To find its charger, the robot has infrared receivers on a board inside its rear panel. They need a window, 1,000 a year. The panel is a drum wall of 225 mm outer radius and 3 mm thick; the board's face is 212 mm from the drum's axis, centred 195.5 mm above the floor.

The beams need a clear opening at least 30 mm wide and 30 mm high round that centre. Board screws stand in bosses that begin 27.8 mm either side of it. A rib runs across at 161 mm height and a charging socket begins at 235 mm. The window may sit slightly below the drum's surface but not above it. The panel's mould can be shaped to suit, with a glue ledge 2.5 mm wide all round.

The first question is whether the pane has to follow the drum. Over 38 mm of width the curve rises only 19² / 450 = 0.8 mm, so a flat pane in a shallow flat on the panel will do. That saves the bending step, and the receivers look through an undistorted sheet.

I laser-cut it from 1.5 mm infrared-clear acrylic, half the panel's thickness, so a ledge fits behind it.

The outline is 38 × 43 mm. Less the glue ledge, that leaves 33 × 38 mm clear at the middle, and it stays well inside the bosses, rib and socket. Top and bottom are arched at 56 mm radius. The corners are rounded to 6 mm, which avoids sharp points where acrylic would start to crack.

The model, in CadQuery:

```python
"""Dock window, drawn lying flat: the origin is the middle of its back, 195.5 mm above the floor; y points up, z out of the drum."""

import math

import cadquery as cq

PANE_T = 1.5
DOCK_W = 38
DOCK_H = 43
DOCK_R = 6
DOCK_ARCH = 56


def dock_outline():
    """Straight sides, arched top and bottom."""
    x = DOCK_W / 2
    y = DOCK_H / 2 - DOCK_ARCH + math.sqrt(DOCK_ARCH**2 - x**2)
    return (
        cq.Workplane("XY")
        .moveTo(x, -y)
        .lineTo(x, y)
        .threePointArc((0, DOCK_H / 2), (-x, y))
        .lineTo(-x, -y)
        .threePointArc((0, -DOCK_H / 2), (x, -y))
        .close()
    )


pane = dock_outline().extrude(PANE_T).edges("|Z").fillet(DOCK_R)

result = pane
```
